Chips in a panel machine fall into a trough with a conveyor belt. This cover closes the trough's right end and must lead chips that land there back onto the belt.

Datum: bed's end face, front plane, floor; distances as (back, up).
- M6 threads in the end face at (50, 330), (200, 130), (1,420, 130) and (1,420, 590).
- Two M10 belt-tension screws with 16 mm heads bear on the end face at (330, 360) and (930, 360), and must stay adjustable.
- The belt's end drum has its axis 120 mm inside the bed. The belt lies 380 to 880 mm back, with its top at 438 mm.
- The front skin is 2 mm thick, with its top at 682 mm and a 42 mm outer corner radius.
- A beam fills 110 to 310 mm back, up to 680 mm. A chip slope rises from (850, 462) to (1,490, 670), where the next cover begins. Another falls from (310, 610) to (410, 462).
- 60 a year.

Chips settle on any ledge at the trough's end, so the top of this cover is a slope instead. The wall and a flap are one 2 mm DC01 sheet, laser-cut and bent. The flap reaches 190 mm into the bed and falls 134 mm on the way, about 35°. Its edge is 70 mm past the drum's axis, so chips drop on the belt and not behind it.

With friction of 0.3 to 0.5 on sheet steel, wood chips slide only from 17 to 27°. A flap at 13° would clear both chip slopes with its corners whole, but it would be 4 to 14° too flat, and chips would settle on it. 35° leaves 8° in hand, and puts the flap's edge 556 mm up. Its lower corners are therefore cut off along the chip slopes: it keeps its full reach from 370 to 1,075 mm from the front, and tapers to a reach of 105 mm at its front end and 65 mm at its rear end. So it clears both slopes by over 15 mm, and still covers the gap between the wall and the belt, which ends 42 mm inside the bed. Chips that leave the flap more than 880 mm from the front land on the rear slope, which at 18° can hold them too, so it must be swept.

The flap spans only 330 to 1,340 mm from the front. That clears the beam, which ends at 310 mm, and the chip slope, which climbs into the flap's height further back. Outside the flap the wall stops at 678 mm. Its front top corner is cut at 45° to stay inside the rounded skin.

Two 20 mm holes pass the tension screws' 16 mm heads, so the belt is tightened with the cover on. Four 6.6 mm holes take the M6 screws.

The part in FreeCAD (millimetres):

```python
"""Right end cover."""

import FreeCAD as App
import Part
from FreeCAD import Vector

X, Y, Z = Vector(1, 0, 0), Vector(0, 1, 0), Vector(0, 0, 1)


def spaced(count, pitch, middle=0):
    """Places at an even pitch about a middle."""
    return [middle + (k - (count - 1) / 2) * pitch for k in range(count)]


SHEET = 2
CLEAR = {3: 3.4, 4: 4.5, 5: 5.5, 6: 6.6, 8: 9, 10: 11}
BEAM_W = 200
MID_BEAM_Y = 1590
PANEL_BOTTOM = 60
END_SCREWS = [(50, 330), (1420, 130), (1420, 590), (200, 130)]
END_TOP, END_FLANGE_Y = 690, (330, 1340)
FLAP_FALL = 134  # over 192, so 35 degrees: wood chips slide on sheet steel only from 17 to 27
FLAP_TAPERS = ((105, 375), (65, 1054))  # along the chip slopes: the reach at each end of the flap, and the taper's place at a reach of 200
DRUM_Z = 360
BELT_Y = 630
TAKE_UP_Y = spaced(2, 600)  # two screws draw the tail axle toward the bed's end


def slab(xs, ys, zs):
    """A block between limits."""
    size = [abs(b - a) for a, b in (xs, ys, zs)]
    return Part.makeBox(*size, Vector(min(xs), min(ys), min(zs)))


def rods(d, points, way, length):
    """Round bodies that start at the points and run along way."""
    return [Part.makeCylinder(d / 2, length, Vector(*p), way) for p in points]


def outline(corners):
    points = [Vector(*p) for p in corners]
    return Part.Face(Part.makePolygon(points + points[:1]))


def folded(line, radius=SHEET):
    """Section of a sheet with one bend to the left, in (x, z): line is one face, and the metal lies to its left; radius is the inside one."""
    start, corner, end = [Vector(x, 0, z) for x, z in line]
    left_1 = (corner - start).normalize().cross(Y)
    left_2 = (end - corner).normalize().cross(Y)
    both = left_1 + left_2
    centre = corner + both * ((radius + SHEET) / (1 + left_1.dot(left_2)))
    middle = Vector(both).normalize()
    outer = [centre - v * (radius + SHEET) for v in (left_1, middle, left_2)]
    inner = [centre - v * radius for v in (left_2, middle, left_1)]
    far_start, far_end = start + left_1 * SHEET, end + left_2 * SHEET
    edges = [
        Part.LineSegment(start, outer[0]),
        Part.Arc(*outer),
        Part.LineSegment(outer[2], end),
        Part.LineSegment(end, far_end),
        Part.LineSegment(far_end, inner[0]),
        Part.Arc(*inner),
        Part.LineSegment(inner[2], far_start),
        Part.LineSegment(far_start, start),
    ]
    return Part.Face(Part.Wire([e.toShape() for e in edges]))


line, back = [(SHEET, PANEL_BOTTOM), (SHEET, END_TOP), (-190, END_TOP - FLAP_FALL)], MID_BEAM_Y - BEAM_W / 2
cover = folded(line).translated(Y * (SHEET + 1)).extrude(Y * (back - SHEET - 2))

for end, y, (reach, inner) in zip((0, back), END_FLANGE_Y, FLAP_TAPERS):
    cover = cover.cut(slab((-200, 200), (end, y), (END_TOP - 12, END_TOP)))
    taper = outline([(-1, end, 500), (-1, y, 500), (-reach, y, 500), (-200, inner, 500), (-200, end, 500)])
    cover = cover.cut(taper.extrude(Z * (END_TOP - 500)))

corner = outline([(-5, 0, END_TOP - 45), (-5, 45, END_TOP), (-5, 0, END_TOP)])
cover = cover.cut(corner.extrude(X * 10))

holes = rods(CLEAR[6], [(0, y, z) for y, z in END_SCREWS], X, SHEET)
holes += rods(20, [(0, BELT_Y + y, DRUM_Z) for y in TAKE_UP_Y], X, SHEET)
cover = cover.cut(holes)

result = cover.removeSplitter()
Part.show(result)
```
